This is the body of a small air cylinder that a robot's gripper frame holds in 20 mm pipe connectors. Depths are from either end face.

- A cap screws into each end and seats on the end face. Its spigot has a 17.1 mm pilot to 1.1 mm, a 15.6 mm groove to 2.4 mm, and an M17 × 0.75 thread to 7 mm, its end chamfered 0.6 mm.
- The rear cap's groove holds a 15.5 × 1 O-ring, to be squeezed about 20%.
- The spigots' inner ends must stand 46.5 mm apart.
- A 16 mm nitrile U-cup slides inside. At home its lip is 8.95 mm from the rear end; it travels 20 mm forward.
- Pressure 0.49 MPa, proof 0.74 MPa.
- At least 50 mm of clear clamping length.
- Mass under 20 g.
- 1.5 million strokes between seal changes, in oily mist.
- 2,000 a year.

The mass limit settles the material: this tube weighs about 17 g in aluminium and about 50 g in steel. It is turned from 6063-T6 tube, then honed and anodised so that the U-cup runs on a smooth, hard bore.

Two 7 mm spigots and the 46.5 mm between them make it 60.5 mm long. The outside is a plain 20 mm, with 0.3 mm chamfers.

Each end opens with a 30° ramp that leads the O-ring into a 17.2 mm mouth. The gap to the groove is (17.2 − 15.6) / 2 = 0.8 mm, which squeezes the 1 mm cord 20%. The thread stops at 6 mm, and an undercut runs to 7.3 mm, so the cap seats on its shoulder before its thread runs out of room. A second ramp reaches the 16 mm bore at 8.3 mm, short of the cup's lip.

The wall is 1.4 mm at the undercut: 0.74 × 17.2 / 2.8 = 4.5 MPa at proof. Both ends are alike, so the barrel cannot go in the wrong way round.

CAD program (FreeCAD, mm):

```python
"""Barrel. Both ends are alike: lead-in, sealing mouth, thread, undercut and a ramp into the bore."""

import math
import FreeCAD as App
import Part
from FreeCAD import Vector

LEAD_IN = 0.3
RAMP = 30  # degrees, where a seal is pushed in
BARREL_D = 20  # mates with the 20 mm pipe connectors of the gripper frame
BARREL_L = 60.5
BORE = 16  # an ISO 6432 bore, honed to Ra 0.2 and hard anodised
MOUTH_D = 17.2  # centres the cap and takes its O-ring
MOUTH_L = 2.5
MOUTH_RAMP_L = 0.6
CAP_THREAD = 17  # M17 x 0.75; its 4.5 turns bear about 10 kN, against 1.8 kN from tightening and 172 N at proof pressure
BARREL_THREAD_L = 6  # ends in an undercut, where a cap's thread has 1 mm to spare when its shoulder seats
RELIEF_W = 1.3  # width of the undercuts


def ramp(length):
    """By how much a lead-in of that length widens a diameter."""
    return 2 * length * math.tan(math.radians(RAMP))


UNDERCUT_END = BARREL_THREAD_L + RELIEF_W
BORE_START = UNDERCUT_END + (MOUTH_D - BORE) / ramp(1)  # the cup's lip stays beyond it


def half_section(outline):
    """The face to revolve about Z, from corners given as (diameter, z)."""
    points = [Vector(d / 2, 0, z) for d, z in outline]
    return Part.Face(Part.makePolygon(points + points[:1]))


end = [
    (MOUTH_D + ramp(MOUTH_RAMP_L), 0), (MOUTH_D, MOUTH_RAMP_L), (MOUTH_D, MOUTH_L),
    (CAP_THREAD, MOUTH_L + (MOUTH_D - CAP_THREAD) / 2), (CAP_THREAD, BARREL_THREAD_L),
    (MOUTH_D, BARREL_THREAD_L), (MOUTH_D, UNDERCUT_END), (BORE, BORE_START),
]
outside = [
    (BARREL_D - 2 * LEAD_IN, BARREL_L), (BARREL_D, BARREL_L - LEAD_IN),
    (BARREL_D, LEAD_IN), (BARREL_D - 2 * LEAD_IN, 0),
]
barrel = half_section(end + [(d, BARREL_L - z) for d, z in reversed(end)] + outside)

result = barrel.revolve(Vector(0, 0, 0), Vector(0, 0, 1), 360)
Part.show(result)
```
